- Outer casing of a solenoid coil. It closes the magnetic circuit round the winding.
- Datum: the end that stands on the valve body. The other end is at 49.5 mm.
- A steel end washer, 41.03 mm across and 4 mm thick, is pressed in at each end: one from 1.6 to 5.6 mm, the other flush with the far end.
- The winding is 37.2 mm across. Resin fills the room round it.
- Two leads leave the winding 6.9 mm from the datum. A terminal holder, 8.7 mm wide with lugs 19.7 mm long over all, is centred at 16 mm and stands on the outside.
- An earth blade's tail, 6.3 mm wide, is soldered beside the holder, 5.9 mm off its middle.
- The armature that it serves has 237 mm² of steel.
- The axis is 23 mm above a subplate.
- Splash water; 20,000 a year.

It should choke the flux no more than the armature does. An outside of 44 mm and a bore of 40 mm give 264 mm² of mild steel, and about 240 mm² beside the window, against 237 mm² in the armature. The outside still clears the subplate by 1 mm.

Each end has a 41 mm seat with a 0.5 mm shoulder, so the washers stop at the right depth. The seat at the body's end starts with a shallow cone as a lead-in.

One window, 20 x 11.8 mm, does three jobs: it passes the leads and the resin, locates the holder's lugs and offers a side face for the earth blade. It begins at 6 mm, short of where the leads come out, so they lift through without touching its edge.

The shell is turned from tube, as most of a bar would become chips. The window is then milled and deburred, and the piece zinc plated.

CAD program (CadQuery, mm):

```python
"""Coil shell."""

import cadquery as cq

COIL_D, COIL_L, COIL_EDGE = 44, 49.5, 1.2
SHELL_BORE = 40
YOKE_D = 41
YOKE_T = 4
YOKE_AT = 1.6
YOKE_EDGE = 0.2
BOBBIN_AT = YOKE_AT + YOKE_T
WINDOW_L, WINDOW_W, WINDOW_R = 20, 11.8, 3.5  # lets leads and resin through the shell; its deburred edge stands clear of the leads
PLUG_X = -16


def section(*points):
    """Half section of a round piece about z, from (diameter, z) corners."""
    return cq.Workplane("XZ").polyline([(d / 2, z) for d, z in points]).close()


def window():
    """The opening in the shell, as a prism along the shell's x."""
    return (
        cq.Workplane("YZ")
        .center(0, -PLUG_X)
        .rect(WINDOW_W, WINDOW_L)
        .extrude(COIL_D / 2 + 1)
        .edges("|X")
        .fillet(WINDOW_R)
    )


shell = (
    section((YOKE_D, YOKE_AT), (YOKE_D + 2 * YOKE_EDGE, 0), (COIL_D, 0), (COIL_D, COIL_L), (YOKE_D, COIL_L), (YOKE_D, COIL_L - YOKE_T),
            (SHELL_BORE, COIL_L - YOKE_T), (SHELL_BORE, BOBBIN_AT), (YOKE_D, BOBBIN_AT))
    .revolve(360, (0, 0, 0), (0, 1, 0))
    .faces(">Z")
    .edges(cq.selectors.RadiusNthSelector(-1))
    .fillet(COIL_EDGE)
    .cut(window())
)

result = shell
```
